Needed, 120 a year: the travelling rear guide of a press ram, which slides in a honed steel bore of 145 mm at up to 175 mm/s and may have 0.05 mm of play. It sits on the ram's ground tail, 135 mm in diameter, between a shoulder at 0 and a snap ring at 30 mm behind it. A sideways push on the tool loads it with 2.1 kN. Grease arrives from a port in the bore's wall that stands 15 mm behind the shoulder when the ram is at its greasing position, and it has to reach two 20 mm keyways on opposite sides of the bore.

This is a plain bearing that carries little: 2,100 N over about 25 x 145 mm is 0.6 N/mm². CuSn12 bronze runs well on honed steel with grease, and a ring is simply turned.

It fills the 30 mm between shoulder and snap ring. The outside is 144.95 mm, which gives the 0.05 mm of play. The bore is 134.9 mm, so the ring is pressed on with 0.1 mm of interference. The hoop stress is at most 0.1/135 x 110,000 = 81 N/mm². Pressing can swell the ring by more than the play, so the 144.95 mm has to hold on the ram, after pressing.

A groove 4 mm wide and 1 mm deep runs round the middle, under the port at 15 mm, and leads grease to both keyways whatever the angle at which the ring is pressed on. Edges are chamfered 0.5 mm.

CAD program (CadQuery, mm):

```python
"""Guide ring."""

import cadquery as cq

EDGE = 0.5
GUIDE_PLAY = 0.05
BUSH_PRESS = 0.1
BORE = 145
GREASE_GROOVE_W, GREASE_GROOVE_DEPTH = 4, 1
GUIDE_SEAT_D = 135
GUIDE_L = 30
GUIDE_GROOVE_Z = GUIDE_L / 2  # leads grease round to both keyways

ring = (
    cq.Workplane("XY")
    .circle((BORE - GUIDE_PLAY) / 2)
    .circle((GUIDE_SEAT_D - BUSH_PRESS) / 2)
    .extrude(GUIDE_L)
    .edges("%CIRCLE")
    .chamfer(EDGE)
)
groove = (
    cq.Workplane("XZ")
    .moveTo(BORE / 2, GUIDE_GROOVE_Z)
    .rect(2 * GREASE_GROOVE_DEPTH, GREASE_GROOVE_W)
    .revolve(360, (0, 0, 0), (0, 1, 0))
)

result = ring.cut(groove)
```
